Three small studs on a 15 mm tube hold a bayonet cable plug. The plug's coupling ring turns over them by hand and draws the plug home.

Requirements, with radii from the tube's axis:
- Each stud stands in a flat, round seat 2.05 mm across, with its floor at radius 7.15. The tube is Kovar, and the joint is permanent.
- The ring has a 15.4 mm bore and a track 2.2 mm wide whose floor is at radius 9.0.
- A 100 N pull on the cable may land on one stud if the ring sits crooked. It acts along the tube. A sideways pull acts 37 mm beyond the tube's end and tips the plug, whose barrel in the tube takes an unknown part of that.
- Indoor air, and bakes to 450 °C with the plug off.
- 900 are needed a year.

The track is 2.2 wide, so a plain 2 mm pin runs in it with 0.2 of play. I make it 1.55 long. From the seat's floor that puts the tip at radius 8.7, which leaves 0.3 to the track's floor and gives 1.0 of overlap with the ring.

If one stud takes the whole 100 N at the middle of that overlap, the lever to the tube's surface is 0.7 mm. The bending stress is 70 / 0.785 = 89 MPa, about half the yield of soft 304L. Sideways, 100 × 37 / 15 = 250 N could reach one stud, or 220 MPa, if the barrel took none: to be tested. The low-carbon grade suits a small weld round the foot.

The foot is square and flat to sit in the seat, and the tip has a 0.2 chamfer to lead the ring on. Drawn 2 mm rod already has the right diameter, so the lathe only faces, chamfers and parts off.

CAD program (build123d, mm):

```python
"""Stud. z = 0 lies on the tube's surface, at radius 7.5, and z points outward."""

from build123d import *

EDGE = 0.2
STUD_D = 2
STUD_H = 1.2
STUD_SUNK = 0.35  # in a blind, flat seat
UP = (Align.CENTER, Align.CENTER, Align.MIN)

with BuildPart() as stud:
    with Locations((0, 0, -STUD_SUNK)):
        Cylinder(STUD_D / 2, STUD_SUNK + STUD_H, align=UP)
    chamfer(stud.edges().sort_by(Axis.Z)[-1], EDGE)

result = stud.part
```
